In a heart replica's inlet line, a bought one-way valve must be held in its housing yet come out for cleaning, and this part closes the housing and takes the hose. From the housing's mouth, 29 mm outside, a smooth 25.8 mm counterbore goes 2.4 mm deep, followed by an M25x1 thread. The valve's soft cuff, 22.8 mm across, is thicker when free and must be pinched to 3 mm, which puts its near face 9 mm inside; its rigid ring, 18.8 mm across, stands 2 mm nearer the mouth and must stay free. The hose has 15.9 mm bore and is 25.4 mm outside. When the valve shuts, water at 27 kPa pushes it against this part with 11 N, once a second. Fifteen are made each year.

One turned piece of PVC can pinch the cuff, seal the housing and carry the hose.

Its threaded spigot is 9 mm long, so its end face has pinched the cuff to 3 mm just as the 29 mm flange meets the housing. The bore there is 19 mm, which clears the valve's ring and leaves a pressing face on the soft cuff. Besides the pinch on the cuff, the thread has 11 N to hold, far below what M25 can take in plastic.

The seal is a 23 x 1.5 mm O-ring in a groove of 23.4 mm root diameter. Against the 25.8 mm counterbore it has 1.2 mm of room and is squeezed by 20%, whatever the tightening.

Beyond the flange the outside tapers to 24 mm and the bore to 13 mm, so the flow changes gradually. A 27 mm barb with two 16.9 mm ridges takes the hose.

CAD program (CadQuery, mm):

```python
"""Valve cap."""

import cadquery as cq

TUBE_BORE = 15.9
BORE = 13  # through the barb
BARB_CREST, BARB_TIP, BARB_PITCH, BARB_BACK, BARB_ROOT = 16.9, 15, 6, 1, 0.8  # for 5/8 in hose
LONG_BARB = 27
HOUSING_D = 29
HOUSING_BORE = 19
HOUSING_THREAD = 25
HOUSING_SPIGOT = 9
ORING_ROOT = 23.4
ORING_ROOM = 2.4
CAP_LENGTH, CAP_WAIST = 12, 24


def barb_profile(shoulder, length):
    """A hose barb that points up from its shoulder, with two ridges."""
    stem, crest = TUBE_BORE / 2, BARB_CREST / 2
    ridge = length - BARB_PITCH + BARB_BACK
    points = [
        (stem + BARB_ROOT, 0),
        (stem, BARB_ROOT),
        (stem, ridge - BARB_PITCH - BARB_BACK),
        (crest, ridge - BARB_PITCH),
        (stem, ridge - BARB_BACK),
        (crest, ridge),
        (BARB_TIP / 2, length),
    ]
    return [(r, shoulder + z) for r, z in points]


def turned(outside, inside):
    return (
        cq.Workplane("XZ")
        .polyline([*outside, *inside[::-1]])
        .close()
        .revolve(360, (0, 0, 0), (0, 1, 0))
    )


def valve_cap_profile():
    r, thread = HOUSING_D / 2, HOUSING_THREAD / 2
    outside = [
        (thread - 0.7, -HOUSING_SPIGOT),
        (thread, -HOUSING_SPIGOT + 0.7),
        (thread, -ORING_ROOM),
        (ORING_ROOT / 2, -ORING_ROOM),
        (ORING_ROOT / 2, 0),
        (r, 0),
        (r, 3),
        (CAP_WAIST / 2, 8),
        (CAP_WAIST / 2, CAP_LENGTH),
        *barb_profile(CAP_LENGTH, LONG_BARB),
    ]
    inside = [
        (HOUSING_BORE / 2, -HOUSING_SPIGOT),
        (HOUSING_BORE / 2, 0),
        (BORE / 2, 8),
        (BORE / 2, CAP_LENGTH + LONG_BARB),
    ]
    return outside, inside


result = turned(*valve_cap_profile())
```
